A lift mast inside an indoor service robot stands on two posts, and this is the left one; 20 are needed a year. With heights measured from its foot, it carries on its front a 15 mm wide guide rail with seven M4 screws from 322 to 682, 60 apart, and on its back M4 screws for a tray at 156 and 387 and for a panel at 426. On its inner side two cross-bars, 20 thick and centred at 445.65 and 692, each take two M6 screws 12 either side of the centreline and a 5 mm dowel between them; on its outer side a foot bracket takes M8 bolts on the centreline at 47 and 137, and a customer leaning on the console bends the post fore and aft with about 60 N·m.

The post needs flat faces on four sides, bending stiffness fore and aft, and screws that clamp without crushing it. A sawn length of 30 × 50 × 5 aluminium box, 702 long, gives all four faces as bought, and only holes remain to be made.

The 50 side lies fore and aft. At the weakest section, through the lower cross-bar's screws and a rail screw, Z is about 6300 mm³, so 60 N·m makes 9.5 MPa. The 30 face leaves room on both sides of the rail. The 5 mm wall gives the M4 screws 1.25 diameters of thread, so no nuts are needed inside.

Each M6 and M8 screw clamps one wall only. Its head goes in through a larger hole in the opposite wall, 13 for M6 and 16 for M8, so tightening never squeezes the box. The dowel holes go through the inner wall only. The dowels fix the post's height and its place fore and aft on the bars, whose flat ends hold it square.

The part in FreeCAD (millimetres):

```python
"""Left upright. Heights count from the floor, so its foot is at z = 158. Its front faces +y and, once mirrored, its inner side faces +x."""

import FreeCAD as App
import Part
from FreeCAD import Vector

WELL_UNITS_Z = 584
HEAVY = 6.35
PLATE_TOP = 158
STROKE = 180
MAST_TOP = 860
UPRIGHT = (30, 50, 5)
GUSSET_BOLTS_Z = (205, 295)
RAIL_L = 400
RAIL_PITCH = 60
RAIL_HOLES = 7
RAIL_Z = MAST_TOP - RAIL_L / 2
BAR_T = 20
BAR_SCREWS = 24
HEAD_WAY = {6: 13, 8: 16}
BAR_DOWEL = (5, 12)
BUFFER_H = 20
UPPER_BAR_Z = MAST_TOP - BAR_T
BRACKET_Z = UPPER_BAR_Z - BUFFER_H - STROKE - HEAVY
LOWER_BAR_Z = BRACKET_Z - BUFFER_H - BAR_T
TRAY_SCREWS_Z = (314, 545)
CLEAR = {3: 3.4, 4: 4.5, 5: 5.5, 6: 6.6, 8: 9}

RAIL_ZS = [RAIL_Z + (k - (RAIL_HOLES - 1) / 2) * RAIL_PITCH for k in range(RAIL_HOLES)]
BAR_BOLTS = [(y, z + BAR_T / 2) for z in (LOWER_BAR_Z, UPPER_BAR_Z) for y in (-BAR_SCREWS / 2, BAR_SCREWS / 2)]
BAR_DOWELS_Z = [z + BAR_T / 2 for z in (LOWER_BAR_Z, UPPER_BAR_Z)]


def upright():
    """Each M6 and M8 screw clamps one wall only; its head goes in through the other. The M4 holes are tapped."""
    wide, deep, wall = UPRIGHT
    height = MAST_TOP - PLATE_TOP
    outer = Part.makeBox(wide, deep, height, Vector(-wide / 2, -deep / 2, PLATE_TOP))
    inner = Part.makeBox(wide - 2 * wall, deep - 2 * wall, height + 2, Vector(-wide / 2 + wall, -deep / 2 + wall, PLATE_TOP - 1))
    tube = outer.cut(inner)

    holes = []
    for z in RAIL_ZS:
        holes.append(Part.makeCylinder(2, wall + 1, Vector(0, deep / 2, z), Vector(0, -1, 0)))  # M4, for the rail
    for z in (*TRAY_SCREWS_Z, WELL_UNITS_Z):
        holes.append(Part.makeCylinder(2, wall + 1, Vector(0, -deep / 2, z), Vector(0, 1, 0)))  # M4, for the tray and the service panel
    for y, z in BAR_BOLTS:
        start, way = Vector(wide / 2, y, z), Vector(-1, 0, 0)
        holes.append(Part.makeCylinder(CLEAR[6] / 2, wide + 1, start, way))
        holes.append(Part.makeCylinder(HEAD_WAY[6] / 2, wall + 1, start, way))
    for z in GUSSET_BOLTS_Z:
        start, way = Vector(-wide / 2, 0, z), Vector(1, 0, 0)
        holes.append(Part.makeCylinder(CLEAR[8] / 2, wide + 1, start, way))
        holes.append(Part.makeCylinder(HEAD_WAY[8] / 2, wall + 1, start, way))
    for z in BAR_DOWELS_Z:
        holes.append(Part.makeCylinder(BAR_DOWEL[0] / 2, wall + 1, Vector(-wide / 2, 0, z), Vector(1, 0, 0)))

    for hole in holes:
        tube = tube.cut(hole)
    return tube


shape = upright()

result = shape.mirror(Vector(0, 0, 0), Vector(1, 0, 0))
Part.show(result)
```
